- The outer half of a door closer's telescopic forearm. Datum: the elbow pivot's axis.
- At the elbow it joins a steel eye, 18 x 8 mm in profile, whose end face is 10 mm from the datum. A tang of 14.6 x 4.6 mm projects 8 mm beyond that face.
- A flat bar, 14 x 4.5 mm, slides in from the other end. Two M5 screws, 16 mm apart, go into the bar from above and clamp it.
- In the middle of the adjustment the screws' midpoint is 123 mm from the datum. The length must adjust 20 mm each way.
- At the longest setting the bar's inner end is 124 mm from the datum.
- Keep within 185 mm of the datum, to stay clear of the frame's bracket.
- Push and pull: up to 0.9 kN.
- Seen from below, so bright and plain. 50,000 a year.

Flat steel tube already has the right shape, so I saw it to length and mill one slot. The section is 18 x 8 mm with a 1.5 mm wall, flush with the eye. Its 15 x 5 mm inside takes both the tang and the bar with a little play, and the screws pull the bar up against the top wall.

It runs from 10 to 173 mm from the elbow. At the longest setting 49 mm of the bar is still inside.

The slot is 5.5 mm wide for M5 screws. Its end centres are 56 mm apart, which is 40 mm of adjustment plus the 16 mm between the screws, and it is centred 123 mm from the elbow. It cuts only the top wall, so the underside stays plain.

Beside the slot about 57 mm² of steel remains, and 0.9 kN gives 16 MPa. Mild steel is ample, and it welds to the eye and takes chrome.

CAD program (OpenSCAD, mm):

```openscad
// Sleeve.

$fn = 96;
eps = 0.01;

FORE_L = 245;
SLEEVE_W = 18;
SLEEVE_H = 8;
SLEEVE_T = 1.5;
SLEEVE_R = 2;
SLEEVE_END = 173;
EYE_NECK = 10;
CLAMP_AT = 114;
CLAMP_PITCH = 16;
SLOT_W = 5.5;
SLOT_TRAVEL = 40;
SLOT_X = FORE_L - CLAMP_AT - CLAMP_PITCH / 2;
SLOT_L = SLOT_TRAVEL + CLAMP_PITCH;

// Bar along x from x0 to x1, w wide in y and h high in z, long edges rounded by r.
module rounded_bar(x0, x1, w, h, r) {
    translate([x0, 0, 0])
        rotate([90, 0, 90])
            linear_extrude(x1 - x0)
                offset(r)
                    square([w - 2 * r, h - 2 * r], center = true);
}

module bore() {
    rounded_bar(EYE_NECK - eps, SLEEVE_END + eps,
                SLEEVE_W - 2 * SLEEVE_T, SLEEVE_H - 2 * SLEEVE_T,
                SLEEVE_R - SLEEVE_T);
}

module slot() {
    translate([SLOT_X, 0, 0])
        linear_extrude(SLEEVE_H)
            hull()
                for (x = [-SLOT_L / 2, SLOT_L / 2])
                    translate([x, 0])
                        circle(d = SLOT_W);
}

module sleeve() {
    difference() {
        rounded_bar(EYE_NECK, SLEEVE_END, SLEEVE_W, SLEEVE_H, SLEEVE_R);
        bore();
        slot();
    }
}

sleeve();
```
